The wing is white armour over the left front of a standing robot's hip. x is measured to her left from the centre plane, z from the floor.

- The belly shell that carries it begins at z 1008.5. Its half width is 145 mm there and 121 mm at z 1080, with its front 80 to 82 mm ahead of the body axis.
- Below the shell are fixed leg forms, which lie a little further in. The wing should cover their upper ends down to about z 920.
- Centre armour ends at x 52.
- Rib armour above has its lower edge through x 52.3, z 1066.3; x 100, z 1072.3; and x 160, z 1091.3. At the flank it stands about 11 mm off the shell.
- A nozzle seat, 28 mm wide, is glued on at x 64, z 1048. With its nozzle it weighs under 30 g.
- A mirror trim, 3.2 mm thick, is glued on along the lower edge. It is 7 mm high as far as x 110; further out it widens to a patch that reaches up to z 1024 at x 108 and z 1036 at x 140.
- Yearly need: 100.

The surface curves two ways and flares at the flank, so I print it in resin and paint it white. The wall is 2.2 mm thick. It lies 0.15 mm off the shell in front, and leaves the shell toward the side to meet the flared ribs.

The inner edge stands at x 52.3, 0.3 mm from the centre armour. The lower edge climbs from z 919 near the middle to z 1008 at x 146, which gives the hip its slanted line. Everything below z 1008.5 hangs free in front of the leg. The glue sits above, on the shell.

One slanted slot, about 40 mm long and 13 mm high as seen from the front, breaks up the outer area. Along the curved wall it is about 55 mm long. Its corners have a 3 mm radius, so that cracks don't start there. It begins at x 88, which leaves about 10 mm of solid wall beside the nozzle seat.

The model, in CadQuery:

```python
"""Left hip wing."""

import math
import cadquery as cq

GLUE = 0.15
ARMOUR_WALL = 2.2
WAIST_SEAM = 1173
SHELL_LEAN = 0.07
BELLY = ((860, 158, -76, 0, 108, 3), (925, 159, -80, 0, 110, 3), (965, 155, -80, 0, 109, 2.9), (1008, 145, -80, 0, 102, 2.8), (1040, 135, -82, 0, 92, 2.6), (1080, 121, -82, 0, 80, 2.5),
         (1115, 111, -82, 0, 73, 2.5), (1145, 106, -82, 0, 70, 2.5), (1185, 104, -82, 0, 70, 2.5))
RIB_FLARE = ((860, 0), (1030, 0), (1060, 6), (1090, 13), (1118, 14), (1145, 4), (1160, 0), (1185, 0))  # z, how far the ribs stand off the flanks
ARMOUR_BACK = -10
PLATE_GAP = 0.3
FRAME_EDGE = 52
WINDOW_CORNER = 3
HIP_EDGE = ((0, 877), (18, 882), (36, 898), (FRAME_EDGE, 919), (80, 944), (110, 970), (132, 990), (146, 1008))
RIB_FOOT = ((FRAME_EDGE, 1066), (100, 1072), (160, 1091))
WING_SLOT = ((90, 1042), (88, 1055), (124, 1068), (129, 1055))


def last_up_to(values, limit):
    """The index of the last of the rising values that is not above the limit."""
    return sum(v <= limit for v in values) - 1


def row_at(rows, z):
    """The row of a table at height z, on curves that pass through its rows and never overshoot them."""
    k = min(max(last_up_to([r[0] for r in rows], z), 0), len(rows) - 2)

    def rate(i, c):
        i = min(max(i, 0), len(rows) - 2)
        return (rows[i + 1][c] - rows[i][c]) / (rows[i + 1][0] - rows[i][0])

    def slope(i, c):
        p, q = rate(i - 1, c), rate(i, c)
        return 2 * p * q / (p + q) if p * q > 0 else 0

    h = rows[k + 1][0] - rows[k][0]
    t = (z - rows[k][0]) / h
    return [(1 + 2 * t) * (1 - t) ** 2 * rows[k][c] + t * (1 - t) ** 2 * h * slope(k, c) + t * t * (3 - 2 * t) * rows[k + 1][c] + t * t * (t - 1) * h * slope(k + 1, c)
            for c in range(1, len(rows[0]))]


def oval(t, half, depth, n):
    """A point of a section at angle t from the front. n: 2 an ellipse, 4 nearly square."""
    s, c = math.sin(t), math.cos(t)
    r = (abs(s) ** n + abs(c) ** n) ** (-1 / n)
    return half * r * s, -depth * r * c


def figure(rows, lean=0):
    """The surface through rows (z, half width, front, widest line, back, n), as a function of angle and height.
    lean drafts the flanks for a forming tool."""
    def point(t, z):
        half, front, mid, back, n = row_at(rows, z)
        x, y = oval(t, half, mid - front if math.cos(t) > 0 else back - mid, n)
        return x * (1 + lean * y / half), mid + y, z
    return point


def levels(point, z0, z1, step):
    """Heights at even steps along the surface."""
    fine = [z0 + (z1 - z0) * k / 400 for k in range(401)]
    run = [0]
    for a, b in zip(fine, fine[1:]):
        run.append(run[-1] + max(math.dist(point(t, a), point(t, b)) for t in (0, math.pi / 2, math.pi)))
    count = max(round(run[-1] / step), 4)
    marks = [(last_up_to(run, s := run[-1] * k / count), s) for k in range(1, count)]
    return [z0, *(fine[i] + (fine[1] - fine[0]) * (s - run[i]) / (run[i + 1] - run[i]) for i, s in marks), z1]


def lifted(point, t, z, out, level=False):
    """The point that lies out above the surface; with level, at the same height."""
    around = cq.Vector(*point(t + 0.004, z)) - cq.Vector(*point(t - 0.004, z))
    up = cq.Vector(*point(t, z + 0.05)) - cq.Vector(*point(t, z - 0.05))
    normal = around.cross(up).normalized()
    if level:
        normal = cq.Vector(normal.x, normal.y, 0) * (1 / (1 - normal.z ** 2))
    return cq.Vector(*point(t, z)) + normal * out


def surface(point, heights, out, count):
    turns = [math.tau * k / count - math.pi for k in range(count)]
    grid = [[lifted(point, t, z, out, z in (heights[0], heights[-1])) for t in turns] for z in heights]
    face = cq.Face.makeSplineApprox([row + row[:1] for row in grid], tol=0.05, minDeg=3, maxDeg=3)
    rims = [e for e in face.Edges() if (e.startPoint() - e.endPoint()).Length < 1e-4]
    return face, [cq.Wire.assembleEdges([e]) for e in sorted(rims, key=lambda e: e.Center().z)]


def layer(point, heights, inner, outer, count=64):
    """The wall between two offsets of a surface, open at both ends."""
    outside, rims = surface(point, heights, outer, count)
    inside, mouths = surface(point, heights, inner, count)
    ends = [cq.Face.makeFromWires(rim, [mouth]) for rim, mouth in zip(rims, mouths)]
    return cq.Solid.makeSolid(cq.Shell.makeShell([outside, inside, *ends])).fix()


belly_front = figure(BELLY, lean=SHELL_LEAN)


def girdle_point(t, z):
    x, y, z = belly_front(t, z)
    return x + row_at(RIB_FLARE, z)[0] * math.sin(t) ** 7, y, z


def girdle():
    """The wall that the waist and hip armour is cut from."""
    return layer(girdle_point, levels(girdle_point, 868, WAIST_SEAM + 4, 6), GLUE, GLUE + ARMOUR_WALL, 80)


def plate(wall, outline, slots=()):
    """A plate of armour: an outline with slots, cut from the front of a wall."""
    front = cq.Workplane("XZ", origin=(0, ARMOUR_BACK, 0))
    pattern = front.polyline(outline).close().extrude(120)
    for slot in slots:
        pattern = pattern.cut(
            cq.Workplane("XZ", origin=(0, ARMOUR_BACK, 0))
            .polyline(slot).close().extrude(120)
            .edges("|Y").fillet(WINDOW_CORNER)
        )
    pieces = cq.Workplane(obj=wall).intersect(pattern).solids().vals()
    return cq.Workplane(obj=max(pieces, key=lambda s: s.Volume()))


def make_left_hip_wing():
    edge = FRAME_EDGE + PLATE_GAP
    return plate(girdle(), [(edge, RIB_FOOT[0][1]), (edge, HIP_EDGE[3][1]), *HIP_EDGE[4:], (160, 1030), *RIB_FOOT[:0:-1]], slots=[WING_SLOT])


result = make_left_hip_wing()
```
